- Crane point on the top beam of a gantry, used at erection and whenever the beam comes off.
- Beam and fitted head together weigh up to 6 t. There are four points, but assume two carry everything: 29.4 kN each.
- A lifting beam keeps the pull vertical.
- It is attached to an upright 20 mm steel wall. Datum: the wall's outer face, at the height of the lifting point.
- The wall's upper edge is 90 mm above the datum; don't rise past it.
- It takes a shackle with a pin of up to 36 mm.
- 12 a year.

The pull is vertical, so the lug is a plate standing square to the wall, with its height in the load's direction. It is laser-cut from 20 mm S355 and welded on.

The 40 mm hole sits 52 mm out, which gives the shackle room beside the wall. At the root the lug is 140 mm high: 29,400 × 52 ÷ (20 × 140²/6) = 23 MPa in bending. It tapers to 90 mm at its end, 100 mm out, with 35 mm corner radii so slings don't catch.

Above the hole 37 mm of metal remains. Tear-out shear is 29,400/(2 × 37 × 20) = 20 MPa. The top of the root is 70 mm up, 20 mm below the wall's edge. A slanting sling would bend the plate its weak way, hence the lifting beam.

The part in CadQuery (millimetres):

```python
"""Lifting lug, drawn at the gantry's y and z, with x = 0 in the middle of its thickness: the wall's outer face is y = 400, the lifting point's height is z = 5690, and +y leads away from the wall."""

import cadquery as cq

WALL = 20
TOP_D = 800
LUG_Z = 5690


def side(x=0):
    """Sketch plane (y, z), facing +x."""
    return cq.Workplane("YZ", origin=(x, 0, 0))


def make_lifting_lug():
    return (
        side()
        .polyline([
            (TOP_D / 2, LUG_Z - 70),
            (TOP_D / 2 + 100, LUG_Z - 45),
            (TOP_D / 2 + 100, LUG_Z + 45),
            (TOP_D / 2, LUG_Z + 70),
        ])
        .close()
        .moveTo(TOP_D / 2 + 52, LUG_Z)
        .circle(20)
        .extrude(WALL / 2, both=True)
        .edges("|X and >Y")
        .fillet(35)
    )


result = make_lifting_lug()
```
